Target: 0.45 N of lift at 7,300 rpm from no more than 5 mN·m, turning anticlockwise seen from above. This is a propeller for a toy drone. Owners will crash it and replace it with a small screwdriver.

Heights are from the top face of the driving hub, on the rotor's axis.

- Hub: 3.8 mm across at -7.9 mm, narrowing upward by 0.6° a side; below that only a 2.5 mm nose reaches down to -8.5 mm. Over the top 2.8 mm it has two flats, 2.9 mm apart. A 1.4 mm tapping screw with a 2.7 mm head enters it from above.
- Arm below: its top is at -8.8 mm and reaches 17.6 mm out from the axis.
- A press-on cap hides the screw. It is 8 mm across, with two ears that reach 6.4 mm from the axis. Under each ear, 4.3 mm from the axis, is a round peg 1.4 mm thick and 1.5 mm long. The cap must be removable.
- Nearest rotor axis in flight: 129 mm.
- The front right and rear left rotors take this propeller. The other two take its mirror image, on the same hub.

Yearly need: 400,000.

At a set speed little torque means little power, and lift from little power calls for a large disc. At 115 mm across, the tips of neighbouring rotors still clear by 14 mm.

Polypropylene bends in a crash where a stiffer plastic would snap. Two blades and the post are one moulding. In plan the chord is widest, 18.4 mm, at 19 mm radius. The pitch angle falls from 21° there to about 9° at the tip, as the blade's own speed rises. Thickness falls from 1.1 to 0.8 mm. The blades' lowest edge stays about 1.9 mm above the level of the arm's top. Lift at this torque is an estimate to be tested.

The bore follows the hub and its flats with 0.05 mm a side, so the flats carry the torque and the screw only holds the propeller down, through a 1 mm floor.

The cap's pegs enter hexagonal holes, 1.31 mm across flats. The flats yield, which keeps the grip over the scatter of sizes. Two notches in the rim let a blade prise the cap off.

Without a mark, nothing would tell this propeller from its mirror image, which fits the same hub. On the wrong arm it would push down and tip the drone over at take-off. So each blade has a raised letter A on top, 3 mm high and 0.2 mm proud, at 12 mm radius. An A still reads as an A when mirrored, so the mirror image's designer is asked for a B of the same size there instead. The owner's leaflet must show which arms take which letter.

CAD program (build123d, mm):

```python
"""Propeller A. Turns anticlockwise seen from above. It slips over the hub, and one screw under the cap holds it.
The hub's top face, from which the brief gives heights, is at z = 55.2."""

import math
from build123d import *

LEAST_DRAFT = 0.6
PLAY = 0.1
CLEAR_R = 0.8
HUB_R, HUB_Z, HUB_FLAT, HUB_FLAT_Z, HUB_SEAT = 1.9, 46.7, 1.45, 52.4, 55.2  # the hub on the shaft's end drives the propeller by two flats
POST_Z, POST_R, HUB_TOP, CAP_R, CAP_EAR = 46.9, 2.8, 56.2, 4, 6.4
CAP_PEGS, CAP_PEG_R, CAP_PEG_L, CAP_TIGHT, PRY_NOTCH = [(4.3, 0), (-4.3, 0)], 0.7, 1.5, 0.045, (3, 0.6)  # the cap is prised off with about 30 N; notch: width, depth
BLADE = [(0, 3.7, 54.9, -3.7, 54.9, 0, 1.6), (3.5, 4.3, 55.2, -4.3, 54.1, 0.2, 1.5), (7, 5.3, 55.6, -5.9, 52.6, 0.6, 1.3), (11, 6.6, 55.8, -8.2, 50.5, 1.1, 1.2),
         (15, 7.3, 55.7, -10.4, 48.9, 1.4, 1.1), (19, 7.4, 55.7, -11, 48.6, 1.5, 1.1), (24, 7.2, 55.6, -10.4, 49.1, 1.4, 1), (31, 6.7, 55.5, -9, 50.4, 1.2, 0.95),
         (40, 6, 55.3, -7.1, 52, 0.9, 0.9), (49, 5.2, 55.2, -5.7, 53.1, 0.6, 0.85), (59, 4.3, 55.1, -4, 53.9, 0.3, 0.8)]
BLADE_TIP, BLADE_EDGE, TIP_R = 57.5, 0.65, 3.4
# The letter A, its top outward: outside, eye, and gap between the feet
LETTER = [[(10.5, 1.5), (13.5, 0.3), (13.5, -0.3), (10.5, -1.5)], [(11.7, 0.42), (12.75, 0), (11.7, -0.42)], [(10.4, 0.94), (11.2, 0.62), (11.2, -0.62), (10.4, -0.94)]]
LETTER_PROUD = 0.2
SUB = Mode.SUBTRACT
KEEP = Mode.INTERSECT


def outline(points, r=0):
    """A closed polygon, its corners rounded by r."""
    with BuildSketch() as s:
        turning = sum(a[0] * b[1] - a[1] * b[0] for a, b in zip(points, [*points[1:], points[0]]))
        Polygon(*(points if turning > 0 else points[::-1]), align=None)
        if r:
            fillet(s.vertices(), r)
    return s.face()


def rect(x0, x1, y0, y1, r=0):
    return outline([(x0, y0), (x1, y0), (x1, y1), (x0, y1)], r)


def disc(r, at=(0, 0)):
    with BuildSketch() as s:
        with Locations(at):
            Circle(r)
    return s.face()


def prism(sketch, a, b, slope=0, along="z"):
    """The sketch at level a, extruded to level b and narrowing by the slope in degrees. Along y the sketch holds x and z, along x it holds y and z."""
    plane, way = {"z": (Plane.XY, 1), "y": (Plane.XZ, -1), "x": (Plane.YZ, 1)}[along]
    with BuildPart() as p:
        extrude(sketch, abs(b - a), dir=(0, 0, 1))
        if slope:
            draft(p.faces().filter_by(Plane.XY, reverse=True), Plane.XY, slope)
    solid = p.solid() if (b - a) * way > 0 else p.solid().mirror(Plane.XY)
    return solid.moved(plane.offset(a * way).location)


def pad(sketch, a, b, slope=0, along="z"):
    add(prism(sketch, a, b, slope, along))


def pocket(sketch, a, b, slope=0, along="z"):
    add(prism(sketch, a, b, slope, along), mode=SUB)


def pockets(sketches, a, b, slope=0, along="z"):
    add([prism(s, a, b, slope, along) for s in sketches], mode=SUB)


def hub_body(play=0.0):
    """The hub's outside, or with play the propeller's bore."""
    with BuildPart() as p:
        pad(disc(HUB_R + play), HUB_Z, HUB_SEAT, LEAST_DRAFT)
        pockets([rect(-3, 3, s * (HUB_FLAT + play), s * 3) for s in (1, -1)], HUB_FLAT_Z + 4 * play, HUB_SEAT)
    return p.solid()


def camber_line(row, up=0.0):
    """Five points from the trailing to the leading edge: on the mean line, or on the upper (1) or lower (-1) face."""
    r, lead_y, lead_z, trail_y, trail_z, camber, thick = row
    return [Vector(r, trail_y + (lead_y - trail_y) * t, trail_z + (lead_z - trail_z) * t + 4 * t * (1 - t) * (camber + up * (thick - BLADE_EDGE) / 2) + up * BLADE_EDGE / 2) for t in (0, 0.25, 0.5, 0.75, 1)]


def blade_body():
    wires = []
    for row in BLADE:
        upper, lower = camber_line(row, 1), camber_line(row, -1)
        wires.append(Wire([Edge.make_spline(upper, parameters=range(5)), Edge.make_line(upper[-1], lower[-1]), Edge.make_spline(lower[::-1], parameters=range(5)), Edge.make_line(lower[0], upper[0])]))
    with BuildPart() as p:
        add(Solid.make_loft(wires))
        add(prism(rect(0.4, 70, -20, 20), 40, 60), mode=KEEP)
        with BuildSketch() as tip:  # rounds the two corners
            add(rect(BLADE_TIP - 8, 70, -12, 12))
            add(outline([(BLADE_TIP - 30, -13.5), (BLADE_TIP, -3.9), (BLADE_TIP, 4.1), (BLADE_TIP - 30, 11.5)], TIP_R), mode=SUB)
        pocket(tip.face(), 40, 60)
    return p.solid()


def raised_letter(blade):
    """Tells the propeller from its mirror image. It follows the blade's upper face."""
    with BuildSketch() as s:
        add(outline(LETTER[0]))
        add(outline(LETTER[1]), mode=SUB)
        add(outline(LETTER[2]), mode=SUB)
    with BuildPart() as p:
        add(blade.moved(Pos(0, 0, LETTER_PROUD)))
        add(prism(s.face(), 40, 60), mode=KEEP)
    return p.solid()


def lozenge(r, reach, end_r):
    """A circle with two tapering ears along x."""
    sine = (r - end_r) / (reach - end_r)
    cosine, c = math.sqrt(1 - sine ** 2), reach - end_r
    with BuildSketch() as s:
        with BuildLine():
            for k in (1, -1):
                ThreePointArc((-k * r * sine, k * r * cosine), (0, k * r), (k * r * sine, k * r * cosine))
                ThreePointArc((k * (c + end_r * sine), end_r * cosine), (k * reach, 0), (k * (c + end_r * sine), -end_r * cosine))
                for j in (1, -1):
                    Line((k * r * sine, j * r * cosine), (k * (c + end_r * sine), j * end_r * cosine))
        make_face()
    return s.face()


blade = blade_body()
letter = raised_letter(blade)
with BuildPart() as p:
    pad(lozenge(CAP_R, CAP_EAR + 0.6, 2.3), HUB_TOP - 2.6, HUB_TOP)
    fillet(p.faces().sort_by(Axis.Z)[-1].edges(), 0.4)
    pad(disc(POST_R + 0.1), HUB_TOP - 2, POST_Z, LEAST_DRAFT)
    add([blade, blade.rotate(Axis.Z, 180)])
    add([letter, letter.rotate(Axis.Z, 180)])  # one on each blade, for balance
    add(hub_body(PLAY / 2), mode=SUB)
    pocket(disc(CLEAR_R), HUB_SEAT, HUB_TOP)
    with BuildSketch(Plane.XY.offset(HUB_TOP)):  # hexagons, whose flats yield to the cap's round pegs over the whole scatter of the sizes
        with Locations(CAP_PEGS):
            RegularPolygon(CAP_PEG_R - CAP_TIGHT, 6, major_radius=False)
    extrude(amount=-CAP_PEG_L - 0.2, mode=SUB)
    pockets([rect(-PRY_NOTCH[0] / 2, PRY_NOTCH[0] / 2, s * (CAP_R - 1), s * (CAP_R + 1)) for s in (1, -1)], HUB_TOP, HUB_TOP - PRY_NOTCH[1])

result = p.part
```
